Design the housing round a 76 mm brake at the rear of a servo motor. It fills the 45 mm between a bearing plate in front and an end cover behind; each has an 88 mm square outline and enters with a 79.94 mm spigot, 5.5 long, carrying an O-ring. Four M4 screws run right through at 48 mm radius in the corners, and a 2.5 mm pin locates each end at 53.2 mm radius in one corner. A terminal box sits on top, centred 25 mm from the rear face: four M3 screws on 19 (lengthwise) x 17 mm reach 4.25 mm down, a 7 x 7.6 mm plug comes up in the middle, and an M4 earth screw stands 11.2 mm to one side. The stator housing, 126 mm long, has the same outline and also needs an 80 mm bore, stepped down to 78 over its front 23 mm. IP54, 400 a year, with little money for tools.

Two housings with one outline and nearly one bore suggest one profile. At 400 a year that is 400 x 0.171 = 68 m of 6063 extrusion, whose die is cheap beside a casting die. This housing is a 45 mm length of it.

The profile comes with a 77 mm bore, which leaves metal for the stator housing's 78. Here it is turned to 80, so the spigots seal on a true surface. Lead-ins at both ends spare the O-rings. Beads in the corners hold the screw and pin holes. Eight voids beside them save metal and leave 2 mm walls.

The top needs no added boss. At the box's screws, 8.5 mm off centre, the wall is 44 - 39.1 = 4.9 mm thick, enough for 4.25 mm of M3 thread without touching the brake. At the earth screw it is 5.6 mm. The 14 mm middle hole passes the plug.

The model, in build123d:

```python
"""Brake housing. A short length of the profile with the terminal box's holes on top; z = 0 is its rear end."""

import math
from build123d import *

CLEAR = {2.5: 2.9, 3: 3.4, 4: 4.5, 5: 5.5, 6: 7}
POINT = 140  # included angle of a drill's point
SEAL_LEAD = 0.8  # lead-in where a seal passes
PIN_D = 2.5
PIN_L = 8
PIN_OUT = 2.5
PIN_DEEP = PIN_L - PIN_OUT
BODY, FLAT, BEAD_R = 88, 68, 8.5  # the square, its flats, and the bead at each corner
CORNERS = (45, 135, 225, 315)
TIE_R = 48
TIE_M = 4
PIN_R = 53.2  # clocking pins, in the first corner
PROFILE_BORE, PROFILE_WALL, VOID_TOP, VOID_R = 77, 2, 29.5, 1.6  # the extrusion's bore and eight voids
BORE = 80
STATOR_HOUSING_L = 126
PLATE_T = 6.5
BRAKE_HOUSING_L = 45
SHIELD_L = 33
BOX_X = -185.5
BOX_SCREWS, BOX_M = (19, 17), 3
CABLE_HOLE_D = 14
EARTH_Y = -11.2
EARTH_M = 4
X_STATOR_HOUSING = -SHIELD_L - STATOR_HOUSING_L
X_PLATE = X_STATOR_HOUSING - PLATE_T
X_BRAKE_HOUSING = X_PLATE - BRAKE_HOUSING_L


def polar(radius, angle):
    return radius * math.cos(math.radians(angle)), radius * math.sin(math.radians(angle))


def circle_of(radius, angles, z=0, below=False):
    """Places on a circle at height z; below: for holes that enter the underside."""
    return [Location((*polar(radius, a), z), (180 * below, 0, 0)) for a in angles]


def chamfered(points):
    """A contour of (diameter, z) from corners (diameter, z) or (diameter, z, chamfer)."""
    out = []
    for i, (d, z, *size) in enumerate(points):
        if not size:
            out.append((d, z))
            continue
        for other in (points[i - 1], points[(i + 1) % len(points)]):
            length = math.hypot((other[0] - d) / 2, other[1] - z)
            out.append((d + (other[0] - d) * size[0] / length, z + (other[1] - z) * size[0] / length))
    return out


def half_section(points):
    """The half section of a turned piece."""
    with BuildSketch(Plane.XZ) as section:
        with BuildLine():
            Polyline(*[(d / 2, z) for d, z in chamfered(points)], close=True)
        make_face()
    return section.sketch


def drilled(d, depth):
    """A blind hole with its drill point, down from z = 0."""
    with BuildPart() as hole:
        revolve(half_section([(0, 0), (d, 0), (d, -depth), (0, -depth - d / 2 / math.tan(math.radians(POINT / 2)))]), Axis.Z)
    return hole.part


def body_outline():
    """The motor's square, with a bead set below the flats at each corner."""
    with BuildSketch() as outline:
        Rectangle(BODY, FLAT)
        Rectangle(FLAT, BODY)
        with GridLocations(FLAT, FLAT, 2, 2):
            Circle(BEAD_R)
    return outline.sketch


def extrusion_section():
    """The housing profile as extruded: a bore, and two voids beside each corner's screw boss."""
    side, inner = BODY / 2 - PROFILE_WALL, BORE / 2 + PROFILE_WALL
    with BuildSketch() as voids:
        Rectangle(2 * side, 2 * VOID_TOP)
        Circle(inner, mode=Mode.SUBTRACT)
        fillet(voids.vertices(), VOID_R)
    with BuildSketch() as section:
        add(body_outline())
        Circle(PROFILE_BORE / 2, mode=Mode.SUBTRACT)
        with PolarLocations(0, 2, angular_range=180):
            add(voids.sketch, mode=Mode.SUBTRACT)
    return section.sketch


BRAKE_HOUSING_BORE = [
    (BORE + 2 * SEAL_LEAD, 0), (BORE, SEAL_LEAD), (BORE, BRAKE_HOUSING_L - SEAL_LEAD), (BORE + 2 * SEAL_LEAD, BRAKE_HOUSING_L)]
BOX_SEAT_Z, BOX_SEAT_WALL = BOX_X - X_BRAKE_HOUSING, 7

top = Plane((0, BODY / 2, BOX_SEAT_Z), x_dir=(0, 0, 1), z_dir=(0, 1, 0))
with BuildPart() as housing:
    extrude(extrusion_section(), BRAKE_HOUSING_L)
    revolve(half_section([(0, 0), *BRAKE_HOUSING_BORE, (0, BRAKE_HOUSING_L)]), Axis.Z, mode=Mode.SUBTRACT)
    with Locations(circle_of(TIE_R, CORNERS)):
        Hole(CLEAR[TIE_M] / 2)
    with Locations(circle_of(PIN_R, CORNERS[:1], BRAKE_HOUSING_L) + circle_of(PIN_R, CORNERS[:1], below=True)):
        add(drilled(PIN_D, PIN_DEEP), mode=Mode.SUBTRACT)
    with BuildSketch(top):
        Circle(CABLE_HOLE_D / 2)
        with GridLocations(*BOX_SCREWS, 2, 2):
            Circle(BOX_M / 2)
        with Locations((0, EARTH_Y)):
            Circle(EARTH_M / 2)
    extrude(amount=-BOX_SEAT_WALL, mode=Mode.SUBTRACT)

result = housing.part
```
